A roof is wanted for a 510 mm long linear unit on a glue machine, to keep drips and dust off rails and belt. It can be held only at its two ends, because a carriage runs inside it to within 65 mm of each end.

Datum: the unit's centre line, y across, z up from its underside. Each end plate offers two M3 screws at y ±55, z 26.5.

The carriage's top is at z 28 out to y ±46. From there it falls at 45° to y ±55.5, z 18.5, and then straight down. Its arms pass outwards below z 11 and rise again outside y ±62 to a table whose underside is at z 37. Some 25 to 55 mm from one end, the fork of the belt's idler stands up to z 29.2, out to y ±14. The cover must clear all of this.

Somebody may lean a hand on the middle: 50 N. Indoor use, with glue wiped off now and then. 400 a year.

With nothing to hold it between the ends, the cover must be its own beam. A 6063-T6 extrusion does this: a 1.5 mm roof, slightly arched, and 2 mm skirts down to z 12.5, 1.5 mm above the carriage's arms.

The outside is 120 mm wide, leaving 2 mm to the rising arms. The top at z 32 leaves 5 mm under the table.

Solid ribs, 6.4 mm across, run the full length in the upper corners, where the carriage's 45° flank leaves room: about 2 mm remains between them. They are tapped M3, 8 mm deep, at both ends, so the cover needs no brackets.

Under 50 N at mid-length, roof and skirts (I ≈ 6,600 mm⁴) sag 50 × 510³ / (48 × 69,000 × 6,600) = 0.3 mm. The roof itself dips some 0.7 mm between the skirts. The total of 1 mm stays inside the gap above the carriage, 2.5 mm in the middle. At the carriage's edges the gap is only 1.3 mm, but there the roof hardly dips. Over the idler's fork it is 1.1 mm, but so near the end the same load lowers the roof by only 0.1 mm.

After sawing, only the threads remain to be made.

CAD program (CadQuery, mm):

```python
"""Y cover."""

import cadquery as cq


def pm(half, middle=0):
    """Two places, one on each side of a middle."""
    return [middle - half, middle + half]


PITCH = {3: 0.5, 4: 0.7, 5: 0.8, 6: 1, 8: 1.25}
Y_LENGTH = 510
Y_HALF = 60
Y_EAVE = 30
Y_CROWN = 2
Y_SKIRT = 12.5
COVER_PORTS = (pm(55), 26.5)
PORT_R = 3.2


def crowned(half, low, eave, crown):
    """A bar along the cover, a rectangle with an arched top in section."""
    return (
        cq.Workplane("YZ")
        .moveTo(-half, eave)
        .lineTo(-half, low)
        .lineTo(half, low)
        .lineTo(half, eave)
        .threePointArc((0, eave + crown), (-half, eave))
        .close()
        .extrude(Y_LENGTH / 2, both=True)
    )


def tapped(places, m, depth):
    """Blind threads in the +X end; the tap drill goes three pitches further."""
    return (
        cq.Workplane("YZ", origin=(Y_LENGTH / 2, 0, 0))
        .pushPoints(places)
        .circle(m / 2)
        .extrude(-depth)
        .pushPoints(places)
        .circle(round(m - PITCH[m], 1) / 2)
        .extrude(-(depth + 3 * PITCH[m]))
    )


ports = [(y, COVER_PORTS[1]) for y in COVER_PORTS[0]]

cover = crowned(Y_HALF, Y_SKIRT, Y_EAVE, Y_CROWN).edges("|X").edges(">Z").fillet(1)
cover = cover.cut(crowned(COVER_PORTS[0][1], 0, Y_EAVE - 1.2, Y_CROWN - 0.3))
cover = cover.cut(
    cq.Workplane("XY").box(Y_LENGTH, 2 * (Y_HALF - 2), COVER_PORTS[1], centered=(True, True, False))
)

posts = cq.Workplane("YZ").pushPoints(ports).circle(PORT_R).extrude(Y_LENGTH / 2, both=True)
pads = (
    cq.Workplane("XY", origin=(0, 0, COVER_PORTS[1]))
    .pushPoints([(0, y) for y in COVER_PORTS[0]])
    .box(Y_LENGTH, 2 * PORT_R, PORT_R, centered=(True, True, False))
)
cover = cover.union(posts).union(pads)

threads = tapped(ports, 3, 8)
cover = cover.cut(threads).cut(threads.mirror("YZ"))

result = cover
```
